A short pneumatic cylinder at each hip of an exoskeleton tilts the leg sideways. This part is its body; a hip plate closes the open end. Six a year.

Datum: the plate's face, z outward along the rod.

- Piston: 52 mm running diameter, 8.2 mm long over its end lands, which stop it at both ends of a 21.3 mm travel. Rod: 12 mm, running in a lined bush of 14 mm outside diameter, 6 mm long.
- Plate: six M3 threads on a 62 mm circle, two of them level with the axis.
- Two M6 screw heads, 10.5 mm across, lie on the plate 39 mm below the axis and 20 mm to either side.
- A swinging arm comes as near as z = 40 at the axis and z = 36.5 at 17 mm above it. It is open 12.6 mm wide along its middle, the only way out for an M5 air fitting.
- Working pressure 0.6 MPa; built for 1 MPa.
- Low mass matters, as it is worn.

Travel and piston set the chamber: 21.3 + 8.2 = 29.5 mm deep. The arm leaves little above that, so the cover is 6.5 mm thick and ends at z = 36. Only a 17.5 mm hub rises to 38.5, to hold the bush. The bush's inner end also closes the groove of the rod seal, which saves a retaining ring.

It is turned from 6061. The bore is cut from one end and the bush's seat from the other, so the seat is trued to the bore when the piece is turned round; the rod then runs true to the piston.

At 1 MPa the plate is pushed off by 2.5 kN over the 56 mm seal seat, or 410 N for each of six M3 screws. These pass the full height from sunk heads in the cover. They need a thick wall, which is heavy, so between them 24 blind holes, 4.5 mm across and 31 mm deep, lighten it. They leave 3.25 mm to the bore. The M5 port sits 13.5 mm above the axis, in line with the arm's opening. The rim is 75 mm across and clears the bolt heads.

The part in OpenSCAD (millimetres):

```openscad
// Flat cylinder. The rod runs in a lined bush, whose inner end closes the seal's groove.

$fn = 96;
EPS = 0.01;

LEAD_IN = 0.5;
CLEAR_3 = 3.4;
DISC_D = 75;
DISC_NECK = 70;
DISC_BORE = 52;
DISC_ROOM = 29.5;
DISC_COVER = 6.5;
DISC_HUB = [17.5, 2.5];
DISC_ROD = 12;
DISC_BUSH = 6;
DISC_PCD = 62;
DISC_PORT = 13.5;
DISC_RING = 56;
// blind holes between the screws lighten its wall
DISC_HOLE = 4.5;
DISC_HOLE_PCD = 63;
DISC_HOLE_DEPTH = 31;
DISC_HOLE_TURNS = [13.5, 24.5, 35.5, 46.5];
SEAL_GROOVE = 2.15;

// The half section of a turned piece, from [diameter, z] points.
module half_section(points) {
    polygon([for (p = points) [p[0] / 2, p[1]]]);
}

// A hole that goes down from z = 0; mouth is the diameter of a 90 degree countersink.
module drilled(d, depth, mouth = 0) {
    translate([0, 0, -depth])
        cylinder(h = depth + EPS, d = d);
    if (mouth > d)
        translate([0, 0, -(mouth - d) / 2])
            cylinder(h = (mouth - d) / 2 + EPS, d1 = d, d2 = mouth + 2 * EPS);
}

DISC_TOP = DISC_ROOM + DISC_COVER;
DISC_NOSE = DISC_TOP + DISC_HUB[1];
DISC_SEAL = DISC_NOSE - DISC_BUSH - SEAL_GROOVE;

rod = DISC_ROD + 0.2;
seat = DISC_ROD + 2;

module body() {
    rotate_extrude($fn = 192)
        half_section([
            [DISC_RING, 0],
            [DISC_NECK, 0],
            [DISC_NECK, 6],
            [DISC_D - 1, 6],
            [DISC_D, 6.5],
            [DISC_D, 11],
            [DISC_D - 2, 11],
            [DISC_D - 2, 12.3],
            [DISC_D, 12.3],
            [DISC_D, 26],
            [DISC_NECK + 1, 28],
            [DISC_NECK, 28],
            [DISC_NECK, DISC_TOP],
            [DISC_HUB[0], DISC_TOP],
            [DISC_HUB[0], DISC_NOSE - LEAD_IN],
            [DISC_HUB[0] - 1, DISC_NOSE],
            [seat, DISC_NOSE],
            [seat, DISC_SEAL + SEAL_GROOVE],
            [DISC_ROD + 2.4, DISC_SEAL + SEAL_GROOVE],
            [DISC_ROD + 2.4, DISC_SEAL],
            [rod, DISC_SEAL],
            [rod, DISC_ROOM + LEAD_IN],
            [rod + 1, DISC_ROOM],
            [DISC_BORE, DISC_ROOM],
            [DISC_BORE, 1.5],
            [DISC_BORE + 0.6, 1.2],
            [DISC_RING, 1.2]
        ]);
}

difference() {
    body();

    for (k = [0:5]) {
        rotate([0, 0, 60 * k])
            translate([DISC_PCD / 2, 0, DISC_TOP])
                drilled(CLEAR_3, DISC_TOP + EPS, 6.8);

        for (turn = DISC_HOLE_TURNS)
            rotate([0, 0, 60 * k + turn])
                translate([DISC_HOLE_PCD / 2, 0, 0])
                    rotate([180, 0, 0])
                        drilled(DISC_HOLE, DISC_HOLE_DEPTH);
    }

    // air port M5
    translate([0, DISC_PORT, DISC_TOP])
        drilled(5, DISC_COVER + EPS);
}
```
